If the swing of a robot's boom ever overruns its software limits, a small arm on the swing shaft must hit a rubber pad and stop it. Design that arm. Heights are from the plate below.

- Shaft: 25 mm diameter with two flats 17 mm apart. The flats run from the shaft's end at 3.5 mm up to a shoulder at 18 mm. An M8 screw with a 24 mm washer pulls the arm up against the shoulder. The plate below has a 40 mm hole round the axis, which clears the screw's head.
- Pads: one for each direction, 24 mm long, centred 38 mm from the axis, from 3 to 15 mm high. At contact their faces lie 8 mm from the arm's centre line and parallel to it.
- Home sensor: inductive, 12 mm across, axis at 13 mm high, face 54 mm from the axis. It must see the arm's tip from 2 mm away.
- Screw heads hang down to 20 mm.

The drive can push with 320 N m. One per robot, 100 a year.

At 38 mm from the axis, 320 N m becomes 8.4 kN on the arm. The pads fix its width at 16 mm. With 15 mm of thickness, the bending stress where the arm leaves its hub is 8,400 × 17 / 640 = 223 MPa. Mild steel would be nearly at its yield there, so I use 42CrMo4. Steel also gives an inductive sensor its full range.

The shaft's flats are the other hard spot. Each bears on half its width, with about 200 MPa on average, which rules out aluminium. The hole follows the shaft's two-flat shape with 0.3 mm of play, so the arm needs no key. A 42 mm hub leaves at least 8 mm of steel round it.

The 15 mm thickness reaches 0.5 mm past the shaft's end, so the washer clamps the arm and not the shaft. The arm ends 52 mm from the axis, 2 mm from the sensor, and covers the pads but for the last millimetre, where its corners are rounded. The whole outline and hole are one laser cut; zinc plating keeps off rust.

The model, in FreeCAD:

```python
"""Stop arm."""

import math
import FreeCAD as App
import Part
from FreeCAD import Vector

swing_box_bore = 25
arm_t = 15
arm_hub_d = 42
arm_l = 52
arm_w = 16
arm_flats = 17
arm_play = 0.3

# hub and arm in one outline
hub_r = arm_hub_d / 2
half_w = arm_w / 2
joint_x = -math.sqrt(hub_r**2 - half_w**2)
hub = Part.Arc(Vector(joint_x, -half_w, 0), Vector(hub_r, 0, 0), Vector(joint_x, half_w, 0)).toShape()
sides = Part.makePolygon([
    Vector(joint_x, half_w, 0),
    Vector(-arm_l, half_w, 0),
    Vector(-arm_l, -half_w, 0),
    Vector(joint_x, -half_w, 0),
])
plan = Part.Face(Part.Wire([hub] + sides.Edges))
arm = plan.extrude(Vector(0, 0, arm_t))

# upright edges at the arm's end and where it meets the hub
corners = [e for e in arm.Edges
           if abs(e.CenterOfMass.z - arm_t / 2) < 0.001 and e.CenterOfMass.x < 0]
arm = arm.makeFillet(3, corners)

# bore with two flats
bore_r = (swing_box_bore + arm_play) / 2
flat_y = (arm_flats + arm_play) / 2
flat_x = math.sqrt(bore_r**2 - flat_y**2)
bore = Part.Wire([
    Part.Arc(Vector(flat_x, -flat_y, 0), Vector(bore_r, 0, 0), Vector(flat_x, flat_y, 0)).toShape(),
    Part.LineSegment(Vector(flat_x, flat_y, 0), Vector(-flat_x, flat_y, 0)).toShape(),
    Part.Arc(Vector(-flat_x, flat_y, 0), Vector(-bore_r, 0, 0), Vector(-flat_x, -flat_y, 0)).toShape(),
    Part.LineSegment(Vector(-flat_x, -flat_y, 0), Vector(flat_x, -flat_y, 0)).toShape(),
])
arm = arm.cut(Part.Face(bore).extrude(Vector(0, 0, arm_t)))

result = arm
Part.show(result)
```
